The top of a small plastic sensor housing swings on this pin. It passes through three 3.1 mm holes in line: a cheek of the top, the base's 4.8 mm knuckle, and the other cheek. The cheeks' outer faces are 10 mm apart. Round the hole each face is flat out to a radius of 3.3 mm, and there is 3 mm of free room beyond it at either end.

The top turns through 224°, a few times in the sensor's life. Shut, the pin carries up to about 55 N across its axis. Play in the holes must stay near 0.1 mm, because it affects the reading.

It goes in after both halves are filled and joined, must never come out, and mustn't squeeze the cheeks so hard that they bind. Cabinet air is damp and reaches 70 °C. We need 30,000 a year.

A pin that must never come out, in a finished plastic housing, suggests a rivet with a hollow tail: rolling a thin rim takes far less force than upsetting a solid end.

The shank is 3 mm, which gives the 0.1 mm of play. Strength is no issue, as 55 N on 3 x 4.8 mm of knuckle is 3.8 MPa. The domed head is 6.2 mm across, so it stays on the flat of the cheek, and 1.3 mm high.

The tail has a 2.1 mm bore and is rolled out to 4.6 mm, 0.5 mm thick, behind the far cheek. The bore goes only 1.3 mm into the 10 mm grip, with its pointed end, so the shank stays solid through the knuckle. The tail is rolled to a press stop, to spare the cheeks.

I have it cold headed from soft C10C steel, which rolls without splitting, and nickel plated against the damp.

The model, in build123d:

```python
"""Hinge rivet."""

from build123d import *

LUG_W = 10
RIVET_D, RIVET_HEAD_D, RIVET_HEAD_H, RIVET_RIM = 3, 6.2, 1.3, 0.4
RIVET_BORE, RIVET_BORE_L, RIVET_POINT, ROLL_D, ROLL_H = 2.1, 0.8, 0.5, 4.6, 0.5  # hollow tail, rolled over


def rivet_body(length, bore_from):
    """A domed rivet with a hollow tail; the head bears on z = 0."""
    r, rise = RIVET_HEAD_D / 2, RIVET_HEAD_H - RIVET_RIM
    with BuildPart() as rivet:
        with BuildSketch(Plane.XZ):
            with BuildLine():
                RadiusArc((0, RIVET_HEAD_H), (r, RIVET_RIM), (r**2 + rise**2) / (2 * rise))
                Polyline((r, RIVET_RIM), (r, 0), (RIVET_D / 2, 0), (RIVET_D / 2, -length), (RIVET_BORE / 2, -length),
                         (RIVET_BORE / 2, -bore_from), (0, RIVET_POINT - bore_from), (0, RIVET_HEAD_H))
            make_face()
        revolve(axis=Axis.Z)
    return rivet.part


with BuildPart() as rivet:
    add(rivet_body(LUG_W, LUG_W - RIVET_BORE_L))
    with BuildSketch(Plane.XY.offset(-LUG_W)):
        Circle(ROLL_D / 2)
        Circle(RIVET_BORE / 2, mode=Mode.SUBTRACT)
    extrude(amount=-ROLL_H)
    fillet(rivet.edges().group_by(Axis.Z)[0], 0.8 * ROLL_H)

result = rivet.part
```
